Needed: the bottom of a box-shaped aluminium arm, one per robot, twelve a year. Positions are from the arm's tip, on its middle line.

The arm is 1,233 mm long from the tip to its end plate. Its upright sides are 4 mm sheets with inner faces 72 mm apart. A 15 mm seat for the tool lies under the first 585 mm.

At 505 a sprung rod comes up from the tool. It ends in a washer of 28 mm, which rises through the bottom by up to 30 mm and must not touch. At 245, three sensor leads go down through a grommet for a 24 mm hole.

In an emergency stop the tool pulls down with 1,800 N, 135 mm from the tip. The arm is about 161 mm deep at the rod and 302 at the root.

The load bends the arm downward, so its bottom is in compression, and it also ties the two sides into a box. A flat strip of 5052 does both: 1,233 x 72 mm, laser-cut to fit between the sides and welded to them.

I make it 5 mm thick and check it as if it took all of the lower edge's force alone. At the root, 2,000 N m over about 290 mm is 6.9 kN on 360 mm², or 19 MPa.

The weakest place is the rod's hole. It is 36 mm across, which leaves the washer 4 mm all round, and only 180 mm² of strip remains. There the moment is 1,800 N x 0.37 m = 666 N m over about 150 mm, so 4.4 kN and 25 MPa. That is still low for this alloy beside a weld.

The leads' hole is 24 mm, and the strip has no other features.

The part in CadQuery (millimetres):

```python
"""Arm floor. The arm's tip is at x = -1375 and its root toward +x, so a place's distance from the tip is x + 1375."""

import cadquery as cq

SLIDE_W = 260
ARM_W = 80
ROOT_T = 12
ARM_ROOT = -SLIDE_W / 2 - ROOT_T
ARM_TIP = -1375
WEB_T = 4
ARM_FLOOR_T = 5
LEAD_X = -1130
LEAD_D = 24
HANGER_X = (-1415, -870)
STOP_D = 28

result = (
    cq.Workplane("XY")
    .moveTo((ARM_TIP + ARM_ROOT) / 2, 0)
    .rect(ARM_ROOT - ARM_TIP, ARM_W - 2 * WEB_T)
    .moveTo(HANGER_X[1], 0)
    .circle((STOP_D + 8) / 2)
    .moveTo(LEAD_X, 0)
    .circle(LEAD_D / 2)
    .extrude(ARM_FLOOR_T)
)
```
